The two skins of a drone's left wing meet edge to edge along the leading edge. They are only 0.5 mm thick, so they need a piece inside that joins them. We make 40 left wings a year.

Datum is the aircraft's middle plane, x outboard. The free length runs from x = 186 to 1,536. Over it the chord shrinks from 275 to 153 mm, the thickness of its four-digit section, cambered 3%, from 13% to 12.5%, and the leading edge sweeps back 82 mm and rises 14 mm in a straight line.

Ribs begin 4.5% of the chord behind the leading edge, plus 0.3 mm. Foam fills the space behind.

Twist in the wing puts about 0.4 N per millimetre of length through this joint at the root, and less further out. The wing stands in strong sun.

Two 0.5 mm edges offer almost nothing to bond, so the joint needs a lap on each skin. I use a channel that fits inside the nose and touches both.

It is ABS, 0.5 mm thick, vacuum-formed over a raised tool. The nose widens steadily toward the back, so the channel lifts off the tool without an undercut. One strip covers the whole 1,350 mm without a splice.

Its outer face lies 0.65 mm under the wing surface: 0.5 mm of skin and 0.15 mm of adhesive. The open edges stop 4.5% of the chord back, just ahead of the ribs. This gives the upper skin a lap of about 17 mm at the root and 9 mm at the tip, and the lower skin about 15 and 8 mm.

Even over 8 mm, the root's 0.4 N/mm would be only 0.05 MPa in the bond.

The part in FreeCAD (millimetres):

```python
"""Left nose strip, in its own frame: x runs outboard along the strip, y up and z forward.

The origin is at the strip's inner end, 187 mm from the aircraft's middle plane, level with the open edges.
"""

import math
import FreeCAD as App
import Part
from FreeCAD import Vector

GLUE = 0.15  # bond line on shells and frames
ROOT_X = 130
TIP_X = 1560
WING = [(ROOT_X, 436, 716, 260, 0.13), (TIP_X, 523, 674, 275, 0.125)]  # x, leading edge, trailing edge, chord line, thickness ratio
WING_CAMBER, SKIN, TRAILING = 0.03, 0.5, 1.3
CORE_TO = 1536
ROOT_RIB = 56
NOSE_STRIP, NOSE_SHARE = 0.5, 0.045  # laps each skin by 8 to 17 within the leading edge: wall, and its depth as a share of the chord
Z = Vector(0, 0, 1)


def curve(points):
    spline = Part.BSplineCurve()
    spline.interpolate(Points=points, Parameters=[float(k) for k in range(len(points))])
    return spline.toShape()


def line(a, b):
    return Part.LineSegment(a, b).toShape()


def panel(rows, x):
    """Leading edge, trailing edge, chord line and thickness ratio of a straight-tapered panel at x."""
    a, b = rows
    f = (x - a[0]) / (b[0] - a[0])
    le, te, z = (a[i] + f * (b[i] - a[i]) for i in (1, 2, 3))
    return le, te, z, ((1 - f) * a[4] * (a[2] - a[1]) + f * b[4] * (b[2] - b[1])) / (te - le)


def foil_point(le, te, ratio, camber, u, side, inset=0.0, edge=TRAILING):
    """(y, z) on the upper (1) or lower (-1) side of a four-digit aerofoil at the share u of its chord, `inset` under the surface."""
    def surface(s):
        u = s * s
        half = 5 * ratio * (te - le) * (0.2969 * s - 0.126 * u - 0.3516 * u ** 2 + 0.2843 * u ** 3 - 0.1036 * u ** 4) + u * s * edge / 2
        return le + u * (te - le), 4 * camber * (te - le) * u * (1 - u) + side * half
    if u == 0:
        return le + inset, 0
    (y, z), (ya, za), (yb, zb) = (surface(math.sqrt(u) + d) for d in (0, -1e-4, 1e-4))
    run = math.hypot(yb - ya, zb - za)
    return (y + side * inset * (zb - za) / run if u < 1 else y), z - side * inset * (yb - ya) / run


FOIL = [(k / 14) ** 2 for k in range(15)]


def foil(x, inset=0.0, to=1.0):
    """The wing's closed aerofoil at x, as far back as the share `to` of its chord."""
    le, te, z, ratio = panel(WING, x)
    points = []
    for side, us in ((1, FOIL[::-1]), (-1, FOIL[1:])):
        for u in us:
            py, pz = foil_point(le, te, ratio, WING_CAMBER, u * to, side, inset)
            points.append(Vector(x, py, z + pz))
    return Part.Wire([curve(points), line(points[-1], points[0])])


UNDER_SKIN = SKIN + GLUE


def nose_line(x):
    """Where the nose strip ends and the ribs begin."""
    le, te, z, _ = panel(WING, x)
    return Vector(x, le + NOSE_SHARE * (te - le), z)


CORE_FROM = ROOT_X + ROOT_RIB
NOSE_RUN = nose_line(CORE_TO - 1) - nose_line(CORE_FROM + 1)
FORWARD = NOSE_RUN.cross(Z)
NOSE_AT = App.Placement(nose_line(CORE_FROM + 1), App.Rotation(NOSE_RUN, FORWARD.cross(NOSE_RUN), FORWARD, "XZY"))  # x outboard, z forward


def nose_form(inset):
    """The wing's nose at a depth under its surface, as the nose strip lies."""
    sections = [foil(x, inset, 0.9) for x in (CORE_FROM - 10, CORE_TO + 10)]
    return Part.makeLoft(sections, True, True).transformed(NOSE_AT.inverse().toMatrix())


def make_left_nose_strip():
    """A channel within the leading edge, which both skins are bonded onto."""
    strip = Part.makeBox(NOSE_RUN.Length, 60, 30, Vector(0, -30, 0))
    strip = strip.common(nose_form(UNDER_SKIN))
    return strip.cut(nose_form(UNDER_SKIN + NOSE_STRIP))


result = make_left_nose_strip()
Part.show(result)
```
